On the bench and on the shore, an underwater glider of about 11 kg rests on two loose stands, one near each end. Design the stand.

- The hull is a round acrylic tube, 114.3 mm across, with its axis 85 mm above the floor.
- Up to three steel bars, 8 mm in diameter, run along under the hull. Their centres lie 67.5 mm from its axis, straight below it and 10 degrees to either side. They must not carry the weight.
- Each stand takes about 55 N.
- The hull is lifted straight in and out, and must not roll off when a wing is nudged.
- The stand must stay upright by itself before the hull is laid in.
- Wet floors, fresh and salt water.
- Twenty a year.

The bars decide the shape. They reach down to 13.5 mm above the floor and 16 mm to each side, so a gap 40 wide is cut down to 9 mm above the floor. That leaves about 4 mm round them.

The hull lies on the two edges of this gap. The saddle's radius is 0.5 mm larger than the hull's and its centre is raised to suit, so a tube of slightly different size still sits on the same two lines. Each edge carries about 29 N. The horns rise to the height of the hull's axis, to keep it from rolling out. The waist of the outline, 42 mm above the floor, sets their strength. With it 54 mm from the middle, each horn would be only 2.1 mm thick 16 mm below its tip, and a side push of about 24 N on the tip would bring it to the 50 MPa at which PLA breaks. A hull set down a little to one side can push harder than that. So the waist lies 60 mm from the middle, which leaves the horns about 6 mm thick at their thinnest. They bend hardest about 17 mm below the tip, where they are 7 mm thick, and break there at 50 x 10 x 7² / (6 x 17) = 240 N, over twice the weight of the whole glider.

The upright is only 10 mm thick. A foot 134 wide and 30 long keeps it standing alone, and joins both halves under the gap.

It is printed in PLA with its outer face on the bed, so the profile is drawn in every layer and nothing needs support.

CAD program (build123d, mm):

```python
"""Cradle. The hull lies on the two edges of the gap; y = 0 is the floor, z = 0 the outer face of the upright."""

import math
from build123d import *

AXIS_Z = 85
TUBE_OD = 114.3
HULL_R = TUBE_OD / 2
CRADLE_T = 10
CRADLE_HALF = 64
FOOT_LENGTH, FOOT_HALF, FOOT_H = 30, 67, 16
CRADLE_WAIST = (60, 42)  # far enough out to leave the horns 6 thick
BAR_GAP, BAR_GAP_FLOOR, CRADLE_PLAY = 40, 9, 0.5
ON_FACE = (Align.CENTER, Align.CENTER, Align.MIN)
CENTRE = ((0, 0),)


def holes(d, z, depth, spots=CENTRE, lead=0):
    """Holes from the face at z, along -z if depth is negative, with a lead-in at the mouth."""
    with Locations(*[Pos(u, v, z) * Rot(0 if depth > 0 else 180, 0, 0) for u, v in spots]):
        Cylinder(d / 2, abs(depth), align=ON_FACE, mode=Mode.SUBTRACT)
        if lead:
            Cone(d / 2 + lead, d / 2, lead, align=ON_FACE, mode=Mode.SUBTRACT)


def block(u, v, z, mode=Mode.ADD):
    """A box between the limits u, v and z."""
    with Locations((min(u), min(v), min(z))):
        Box(abs(u[1] - u[0]), abs(v[1] - v[0]), abs(z[1] - z[0]), align=Align.MIN, mode=mode)


bore = HULL_R + CRADLE_PLAY
rise = math.sqrt(bore**2 - BAR_GAP**2 / 4) - math.sqrt(HULL_R**2 - BAR_GAP**2 / 4)
with BuildPart() as cradle:
    with BuildSketch():
        with BuildLine():
            ThreePointArc((CRADLE_HALF, AXIS_Z), CRADLE_WAIST, (FOOT_HALF - FOOT_H / 2, FOOT_H))
            Polyline((FOOT_HALF - FOOT_H / 2, FOOT_H), (0, FOOT_H), (0, AXIS_Z), (CRADLE_HALF, AXIS_Z))
        make_face()
        mirror(about=Plane.YZ)
    extrude(amount=CRADLE_T, dir=(0, 0, 1))
    with BuildSketch() as foot:
        Rectangle(2 * FOOT_HALF, FOOT_H, align=(Align.CENTER, Align.MIN))
        fillet(foot.vertices().group_by(Axis.Y)[-1], FOOT_H / 2)
        fillet(foot.vertices().group_by(Axis.Y)[0], 3)
    extrude(amount=FOOT_LENGTH)
    holes(2 * bore, 0, CRADLE_T, [(0, AXIS_Z + rise)])
    block((-BAR_GAP / 2, BAR_GAP / 2), (BAR_GAP_FLOOR, AXIS_Z), (0, FOOT_LENGTH), Mode.SUBTRACT)

result = cradle.part
```
